Bridge feet and instrument poles are screwed to the plastic decks of a small catamaran. Under the deck, this piece receives the screws.

- Four M10 stainless screws from above, on 100 x 150 mm. All positions count from the pattern's centre.
- A tube, 20 mm outside and 12 inside, stands on the piece round each screw and brings the preload down from the plate above.
- Its upper face is bonded to a printed shim that fits the deck's curve.
- Roll moment of 180 N m in a gale, about the long axis of the pattern.
- A 60 mm round way through the centre stays free for a pole's socket.
- Plywood walls may stand 89.15 mm from the centre at both ends.
- No access once the hull is closed, so nothing may turn or drop when a screw is taken out.
- Damp salt air. 72 a year.

The moment pulls on two screws at a time: 180 / 0.1 / 2 = 0.9 kN each. That is small, so the preload and the thread decide the piece. Loose nuts could not be held in a closed hull, so the threads are in the piece itself.

I cut it from 12 mm 6061 plate, which gives an M10 thread 1.2 diameters of engagement. A 28 mm round pad at each screw supports the whole end of the 20 mm tube. Between the pads only bars 8 mm wide remain; they hold the pitch and keep the pads from turning. A solid plate of the same outline would weigh 0.74 kg and close the middle, whereas the frame leaves an opening of 92 x 142 mm.

Over the pads it is 178 mm long, so walls can stand right against it. Laser cutting gives the outline, the holes are tapped afterwards, and the plate is anodised. The screws wear that layer off the threads, and in salt air stainless steel then seizes in aluminium, where nobody can replace the piece. Each screw therefore goes in with marine anti-seize paste on its thread, fresh each time it has been out. The paste is one without copper or graphite, since both make aluminium corrode in salt water. It also makes the threads slippery, so the screws are tightened to the torque for greased threads; the dry figure could overstretch the screws.

The model, in CadQuery:

```python
"""Deck backing."""

import cadquery as cq

SIDES = (-1, 1)

BOLTS = [(i * 100 / 2, j * 150 / 2) for i in SIDES for j in SIDES]  # four M10 at each foot
BACKING_T = 12
BACKING_BAR = 28
BACKING_WAIST = 8


def backing_outline(points, bar, pad):
    """A frame through four bolts, with a round pad at each."""
    (x, y) = points[-1]
    frame = (
        cq.Workplane("XY")
        .rect(2 * x + bar, 2 * y + bar)
        .rect(2 * x - bar, 2 * y - bar)
        .extrude(BACKING_T)
    )
    pads = cq.Workplane("XY").pushPoints(points).circle(pad / 2).extrude(BACKING_T)
    return frame.union(pads)


# The stainless screws go in with marine anti-seize paste, free of copper and graphite, at the torque for greased threads
def make_deck_backing():
    return (
        backing_outline(BOLTS, BACKING_WAIST, BACKING_BAR)
        .faces(">Z")
        .workplane(origin=(0, 0, 0))
        .pushPoints(BOLTS)
        .hole(10)
    )


result = make_deck_backing()
```
